- Holds a control board upright on a steel shelf in the cabinet of a misting robot.
- Board: 120 × 80 × 1.6 mm, long side level, with four M3 holes on 110 × 70 mm. Its centre is 70 mm above the shelf.
- It stands on bought press-in standoffs, M3 × 8, which need 4.2 mm holes and end flush behind a 2 mm sheet.
- Shelf: two M4 threads, 110 mm apart, centred on the board. Their line lies 12 mm in front of the board's back.
- The nearest neighbour behind, a fog box's stop pin, stands 28 mm behind the board's back.
- The nearest in front is a cable grommet in the shelf, 48 mm across its flange. Its centre lies 34 mm in front of the board's back and, seen from the front, 100 mm to the left of the board's centre.
- Load: board and plugs, under 0.3 kg, with driving jolts and hands pulling plugs.
- Damp air with traces of disinfectant.
- 120 a year.

An L of 2 mm sheet is enough for 0.3 kg: laser-cut, bent once and zinc-plated against the damp. I choose 2 mm because the standoffs then end flush at the back.

The standoffs leave 6 mm between wall and board. That puts the wall's face 18 mm behind the shelf's threads. The sole runs forward under the board, 28 mm from the wall, with two 4.5 mm holes 10 mm from its edge. Screws go in before the board does, so nothing blocks the driver.

The wall is 140 mm wide and 120 mm high. It covers the board with 10 mm to spare at each side and at the top, which shields it when someone reaches past. Its back stays 20 mm clear of the fog box's stop pin. The sole's corner, 30 mm beside and 12 mm behind the grommet's centre, stays 8 mm clear of its flange.

CAD program (CadQuery, mm):

```python
"""Mist bracket."""

import cadquery as cq

CLEAR = {3: 3.4, 4: 4.5, 5: 5.5, 6: 6.6}
BRACKET_T = 2
SOLE_W, SOLE_L, SOLE_SCREW_X, SOLE_EDGE = 140, 28, 55, 10
MIST_BOARD = (120, 80)
BOARD_EDGE = 5
STANDOFF_D = 4.2
SHELF_Z = 620
MIST_WALL_H = 120
MIST_BOARD_Z = SHELF_Z + 70
SIDES = (-1, 1)


def wall_bracket(height, sole=SOLE_L):
    """An upright wall whose face lies on y = 0; its sole points to -y."""
    t = BRACKET_T
    return (
        cq.Workplane("YZ")
        .moveTo(-sole, 0)
        .lineTo(-t, 0)
        .tangentArcPoint((t, 2 * t), relative=False)
        .lineTo(t, height)
        .lineTo(0, height)
        .lineTo(0, 2 * t)
        .tangentArcPoint((-t, t), relative=False)
        .lineTo(-sole, t)
        .close()
        .extrude(SOLE_W / 2, both=True)
        .copyWorkplane(cq.Workplane("XY", origin=(0, 0, t)))
        .pushPoints([(s * SOLE_SCREW_X, SOLE_EDGE - sole) for s in SIDES])
        .hole(CLEAR[4], t)
    )


result = (
    wall_bracket(MIST_WALL_H)
    .copyWorkplane(cq.Workplane("XZ", origin=(0, 0, MIST_BOARD_Z - SHELF_Z)))
    .rarray(MIST_BOARD[0] - 2 * BOARD_EDGE, MIST_BOARD[1] - 2 * BOARD_EDGE, 2, 2)
    .hole(STANDOFF_D, BRACKET_T)
)
```
